- Turns a drone's camera head when a servo's pushrod pushes or pulls on it.
- Datum: tilt axis, camera looking ahead; x outward, y rearward, z up.
- Head's stub: 2.4 (y) x 3.0 (z), from a 4.6 round shoulder at x = 11.9 out to x = 14.2. The crank is glued on.
- Pushrod: 1.0 wire, its end parallel to x, starting at x = 12.1 and straight up to x = 14.3, where it bends rearward. It is pushed in from outside.
- The servo's horn holds the rod's other end 4.6 from its own axis, 45° above the rearward line. The head must turn exactly as far as the horn, 90°, the rod passing over the top.
- Torque: 20 N mm at most.
- Room: 6.6 mm from the axis above it, 5.4 mm below it.
- One per aircraft, 100,000 a year.

Equal motion at both ends means a parallelogram, so the rod's hole copies the horn: 4.6 from the axis, at 45°. The rest is a flat lever round two holes.

Force in the rod is greatest at both ends of the travel, where its lever is 4.6 x sin 45° = 3.25 mm: 20 N mm / 3.25 mm = 6.2 N. On a 1.0 wire in a lever 2.1 thick that is about 3 MPa, so ABS is enough, and it glues well to an ABS head. The lever fills x = 12.1 to 14.2, just inside the rod's straight end.

The hub is 6 across, which leaves 1.0 of wall at the corners of the 2.5 x 3.1 hole. The rectangular hole carries the torque, but it is 0.1 larger than the stub each way and sets the angle only to 1.9° either way. So the glue must fill that gap, as well as keep the lever from sliding off. The rod's eye is 3 across with a 1.1 hole, and a 40° lead-in on the outer face helps the wire in. The tip reaches 6.1 from the axis, 0.5 inside the room above it, and the eye stays above the axis through the whole travel. A flat part with through holes needs only a plain two-part mould.

The model, in CadQuery:

```python
"""Tilt crank."""

import math
import cadquery as cq

CRANK_X, CRANK_T, CRANK_R, CRANK_ANGLE, CRANK_KEY = 12.1, 2.1, 4.6, 45, (2.4, 3)
ROD_HOLE = 1.1


def tan(degrees):
    return math.tan(math.radians(degrees))


def polar(radius, degrees, about=(0, 0)):
    return (about[0] + radius * math.cos(math.radians(degrees)), about[1] + radius * math.sin(math.radians(degrees)))


def lever(hub_d, thickness):
    """The crank and horn, outlined in y and z."""
    plane = cq.Workplane("YZ", origin=(CRANK_X, 0, 0))
    horn = plane.center(*polar(CRANK_R / 2, CRANK_ANGLE)).slot2D(CRANK_R + 3, 3, CRANK_ANGLE).extrude(thickness)
    return plane.circle(hub_d / 2).extrude(thickness).union(horn)


def make_tilt_crank():
    return (
        lever(6, CRANK_T)
        .faces(">X").workplane(origin=(0, 0, 0))
        .rect(CRANK_KEY[0] + 0.1, CRANK_KEY[1] + 0.1)
        .cutThruAll()
        .faces(">X").workplane(origin=(0, 0, 0))
        .pushPoints([polar(CRANK_R, CRANK_ANGLE)])
        .cskHole(ROD_HOLE, ROD_HOLE - 0.1 + 2 * 0.3 * tan(40), 2 * 40)
    )


result = make_tilt_crank()
```
